We need the rear bearing carrier for a fan-cooled motor, 20,000 a year. Distances run rearward from the housing's end face.

- Aluminium housing: recess 93 mm across, 4.5 mm deep; four M4 threads on a 106 mm circle, at top, bottom and sides.
- Bearing 6202, 15 × 35 × 11 mm, from -3 to 8 mm, loaded with 138 N sideways. A wave washer behind it, 1.7 mm high, pushes it forward with 60 N.
- Lip seal, 15 × 26 × 7 mm, behind the washer.
- Fan, from 21 mm.
- Cowl, 120 mm inside, carried by this part through four 4.5 mm holes at 4 mm, each 6° anticlockwise of an M4 thread, seen from behind. Cooling air passes forward inside it.

The bearings are 121 mm apart on a steel shaft, and the housing may warm by 80 K. The rotor's air gap is 0.3 mm. Expect hosing.

Aluminium outgrows steel by about 10 millionths per degree, so the housing gains 121 × 80 × 0.00001 = 0.1 mm on the shaft. The bearing must therefore slide. Its seat is 35.012 mm across, and the floor lies at 9.7 mm, which leaves the washer its 1.7 mm.

The shield is die cast in A380. Seat, seal bore and 92.96 mm spigot are turned in one chucking, because any offset between seat and spigot comes off the 0.3 mm air gap. The hub ends at 18.5 mm, 2.5 mm short of the fan.

The body is only 97 mm across, so an 11.5 mm wide ring stays open for air inside the cowl. Just four lugs cross it. Each is 15 mm wide and takes both a housing screw and a radial cowl screw. The 6° between them leaves about 1.1 mm of metal between the two holes; on the same radius the screws would meet.

The part in build123d (millimetres):

```python
"""Rear shield."""

from math import radians, tan
from build123d import *

STOCK = 0.5  # on faces that are machined
M4 = 4
M4_CLEAR = 4.5
SCREW_R = 53
SCREW_GRIP = 9
SPIGOT_D = 93
SPIGOT_L = 4
SPIGOT_PLAY = 0.04
HOUSING_X = 25
HOUSING_L = 110
SHIELD_IN_R = 44.5
SHIELD_OUT_R = 48.5
REAR_BEARING, REAR_BEARING_X = (15, 35, 11), 132  # 6202
SEAT_PLAY = 0.012  # H7, so that the rear bearing slides
SEAL_OD = 26
SEAL_LEAD = 0.4
REAR_X, REAR_HUB_END, WAVE_H = HOUSING_X + HOUSING_L, 18.5, 1.7
COWL_D = 122
COWL_T = 1
COWL_SCREW_X, COWL_SCREW_TURN, COWL_SCREW_TAP, COWL_PLAY = 139, 6, 8.3, 0.3
FROM_TOP = (Align.CENTER, Align.CENTER, Align.MAX)


def slope(angle):
    return tan(radians(angle))


def turned(*outline):
    """The body that an outline of (radius, z) or (radius, z, corner radius) sweeps about z."""
    with BuildPart() as body:
        with BuildSketch(Plane.XZ) as section:
            Polygon(*[p[:2] for p in outline], align=None)
            for r, z, corner in (p for p in outline if len(p) == 3):
                fillet(section.vertices().sort_by_distance((r, z, 0))[0], corner)
        revolve(axis=Axis.Z)
    return body.part


def pin(d, length, draft):
    """A drafted boss or core pin that stands on z = 0, d across at its foot."""
    return Solid.make_cone(d / 2, d / 2 - length * slope(draft), length)


def cored_hole(length):
    """A clearance hole for M4 as cast or moulded: it opens toward z = 0."""
    return pin(M4_CLEAR - 0.1 + 2 * length * slope(2.5), length, 2.5)


REAR_SEAT_FLOOR = REAR_BEARING_X + REAR_BEARING[2] + WAVE_H - REAR_X
REAR_LUG_R = (COWL_D - COWL_PLAY) / 2 - COWL_T


def cowl_screw_places(radius, z):
    return [p * Rot(0, 90, 0) for p in (Pos(0, 0, z) * q for q in PolarLocations(radius, 4, COWL_SCREW_TURN))]


def rear_casting():
    seat, seal, mouth = REAR_BEARING[1] / 2, SEAL_OD / 2, -SPIGOT_L - STOCK
    with BuildPart() as shield:
        add(turned(
            (seat - 0.25, mouth), (seat + 3.2, mouth), (seat + 3.9, REAR_SEAT_FLOOR, 2), (SHIELD_IN_R - 0.5, SCREW_GRIP - 2.5, 2), (SHIELD_IN_R, mouth),
            (SPIGOT_D / 2 + 0.35, mouth), (SPIGOT_D / 2 + 0.6, -STOCK), (SHIELD_OUT_R, -STOCK), (SHIELD_OUT_R - 0.4, SCREW_GRIP + 0.8, 2),
            (seal + 4, REAR_SEAT_FLOOR + 4, 1.5), (seal + 3.6, REAR_HUB_END, 0.8), (seal + SEAL_LEAD, REAR_HUB_END),
            (seal - SEAL_LEAD, REAR_HUB_END - 2.2), (seal - 0.65, REAR_HUB_END - 4), (seal - 0.35, REAR_SEAT_FLOOR - STOCK), (seat - 0.75, REAR_SEAT_FLOOR - STOCK)))
        with BuildSketch(Plane.XY.offset(-STOCK)) as lugs:
            with PolarLocations(SCREW_R + 1, 4):
                with Locations((0, 2.5)):
                    Rectangle(16, 15)
            Circle(REAR_LUG_R, mode=Mode.INTERSECT)
            fillet(lugs.vertices(), 1.5)
        extrude(amount=SCREW_GRIP + STOCK, taper=1.5)
        with PolarLocations(SCREW_R, 4):
            with Locations(Pos(0, 0, -STOCK)):
                add(cored_hole(SCREW_GRIP + STOCK), mode=Mode.SUBTRACT)
    return shield.part


far, seat, seal, spigot = COWL_D, (REAR_BEARING[1] + SEAT_PLAY) / 2, SEAL_OD / 2, (SPIGOT_D - SPIGOT_PLAY) / 2
with BuildPart() as shield:
    add(rear_casting())
    add(turned((far, 0), (spigot, 0), (spigot, 0.5 - SPIGOT_L), (spigot - 0.5, -SPIGOT_L), (seat + 0.5, -SPIGOT_L), (seat, 0.5 - SPIGOT_L),
               (seat, REAR_SEAT_FLOOR), (seal, REAR_SEAT_FLOOR), (seal, 30), (0, 30), (0, -9), (far, -9)), mode=Mode.SUBTRACT)
    with Locations(*cowl_screw_places(REAR_LUG_R, COWL_SCREW_X - REAR_X)):
        Cylinder(M4 / 2, COWL_SCREW_TAP, align=FROM_TOP, mode=Mode.SUBTRACT)

result = shield.part
```
